A scissor lift for board stacks has a deck that comes down beside a walkway. This piece shields and marks the deck's lower edge, where a foot or shin could get under it.

- It fixes to the outer face of a steel angle along the deck's side, 30 mm high and 2500 mm long. Two pieces share each side.
- For each piece the angle has three M5 threads, 450 mm apart and 18 mm below its top. The middle one is 550 mm from the angle's nearer end.
- The shield must reach at least 50 mm below the angle.
- With the deck right down, the angle's top is 321 mm above the floor, and 200 mm must stay free under the shield.
- It must be easy to see, and to replace after a knock from a forklift.
- Each lift takes four; 480 are needed a year.

A flat strip does the job, so there is nothing to bend. It is cut by laser from 2 mm DC01 sheet, 1245 x 80 mm, and weighs 1.6 kg, so one person can change it. Yellow powder coating makes the moving edge visible.

The screw holes are 10 mm below the strip's top edge. The strip then hangs 58 mm below the angle and, with the deck right down, ends 233 mm above the floor. Where it hangs, it therefore shields the edge without pinching a foot against the floor.

Along the deck, two strips cover 2490 of the angle's 2500 mm and leave only 5 mm open in the middle of each side. Strips of 1050 mm, centred on the angle's present threads, would leave 350 mm open there, wide enough for a foot or shin.

The strip's holes are 550 mm apart and don't fit the present threads. The angle's designer is asked to move these to 75, 625 and 1175 mm from each end. Holes to suit the present threads would leave almost 250 mm of each strip free beyond its last screw, in the middle of the deck's side.

The three 5.5 mm holes leave only 72.5 mm free beyond the outer screws, so the ends don't flap. Corners of 4 mm radius spare shins and hold the coating better than sharp ones. All four pieces are the same, on either side.

The part in FreeCAD (millimetres):

```python
"""Toe guard.

The origin is the middle of its back face, 48 below the angle's top; x runs along the deck and y points up.
"""

import FreeCAD as App
import Part
from FreeCAD import Vector

CLEARANCE = 5.5
SHEET = 2
TOE_GUARD = (1245, 80)  # two close a side of the deck, but for 5 in the middle


def make_toe_guard():
    w, h = TOE_GUARD
    part = Part.makeBox(w, h, SHEET, Vector(-w / 2, -h / 2, 0))
    corners = [e for e in part.Edges if abs(e.Length - SHEET) < 1e-6]
    part = part.makeFillet(4, corners)
    holes = [Part.makeCylinder(CLEARANCE / 2, SHEET + 2, Vector(x, 30, -1)) for x in (-550, 0, 550)]
    return part.cut(holes)


result = make_toe_guard()
Part.show(result)
```
